The air intake of an outdoor machine is an opening 1,100 mm wide and 1,200 mm high in a 2 mm sheet-steel wall. Twelve sloping blades and a bird screen stand behind it. This part holds their ends at one side of the opening; two are needed per machine, one for each side, so 1,600 a year.

Depths are measured inward from the wall's inner face.

- The blades are 1,100 mm long and end level with the opening's edges. They lie between 4 and 73 mm deep. The top one reaches 4 mm above the opening.
- The screen's face lies 80.5 mm deep. Its side returns run forward to 54 mm deep, 2 mm outside the opening's edge, and are 1,230 mm high.
- Blades and screen weigh about 27 kg together, shared by the two sides.
- The wall is free for 100 mm beside the opening.
- Rain and road salt reach it.

The part has to join three things: wall, blade ends and screen. A plain angle does that. I cut it by laser from 2 mm galvanised sheet and fold it once, then weld it in and powder coat it with the wall.

The 30 mm flange lies on the wall beside the opening. The other leg stands level with the opening's edge and runs 79 mm inward, so each blade meets it over its whole depth. It stops 1.5 mm short of the screen's face and leaves 25 mm of overlap with the screen's return for spot welds.

The length is 1,230 mm, 15 mm past the opening at each end, so the top blade still lands on it. The angle is the same from end to end, so one turned upside down serves the other side and there is only one part to stock.

CAD program (build123d, mm):

```python
"""Louvre cheek.

X runs inward, and the wall's inner face lies at x = 4, so a depth in the brief is x - 4. Y and Z start from the middle of the opening, with Z up.
"""

from math import copysign
from build123d import *

RIGHT = (1, 0, 0)
REAR = (0, 1, 0)
UP = (0, 0, 1)
T = 2
BEND_R = 3
INTAKE_HALF = 550
INTAKE_Z = (560, 1760)
BLADE_DEPTH = 75
CHEEK_X = BLADE_DEPTH + 8
CHEEK_H = INTAKE_Z[1] - INTAKE_Z[0] + 30


def polygon(*corners):
    """A closed outline; a third number at a corner rounds it."""
    with BuildSketch() as outline:
        Polygon(*[c[:2] for c in corners], align=None)
        for corner in corners:
            if corner[2:] and corner[2]:
                fillet(outline.vertices().sort_by_distance((*corner[:2], 0))[0], corner[2])
    return outline.sketch


def pair(offset, centre=0):
    return centre - offset, centre + offset


def bent_section(path, thickness, radius=None):
    """The corners of a folded sheet's section. The path follows the face that is outside in the first bend; a third number is that bend's own inside radius."""
    points = [Vector(*p[:2]) for p in path]
    ways = [(b - a).normalized() for a, b in zip(points, points[1:])]
    turns = [copysign(1, a.cross(b).Z) for a, b in zip(ways, ways[1:])]
    normals = [Vector(-w.Y, w.X) * turns[0] for w in ways]
    shifts = [normals[0], *[(a + b) / (1 + a.dot(b)) for a, b in zip(normals, normals[1:])], normals[-1]]
    radii = [(*p, radius or (BEND_R if thickness == T else thickness))[2] for p in path[1:-1]]
    near = [0, *[inner + thickness * (turn == turns[0]) for inner, turn in zip(radii, turns)], 0]
    far = [0, *[inner + thickness * (turn != turns[0]) for inner, turn in zip(radii, turns)], 0]
    back = [p + s * thickness for p, s in zip(points, shifts)]
    return [*[(p.X, p.Y, r) for p, r in zip(points, near)], *[(p.X, p.Y, r) for p, r in zip(back, far)][::-1]]


ACROSS = {"x": (Plane.YZ, RIGHT), "y": (Plane.XZ, REAR), "z": (Plane.XY, UP)}


def pad(axis, lo, hi, sketch, mode=Mode.ADD):
    plane, way = ACROSS[axis] if isinstance(axis, str) else (axis, axis.z_dir)
    extrude(sketch.moved(Pos(Vector(way) * min(lo, hi)) * plane.location), abs(hi - lo), dir=way, clean=len(sketch.faces()) < 12, mode=mode)


def fold(axis, lo, hi, path, thickness=T, radius=None):
    pad(axis, lo, hi, polygon(*bent_section(path, thickness, radius)))


with BuildPart() as cheek:
    fold("z", *pair(CHEEK_H / 2), [(2 * T, INTAKE_HALF + 30), (2 * T, INTAKE_HALF), (CHEEK_X, INTAKE_HALF)])

result = cheek.part
```
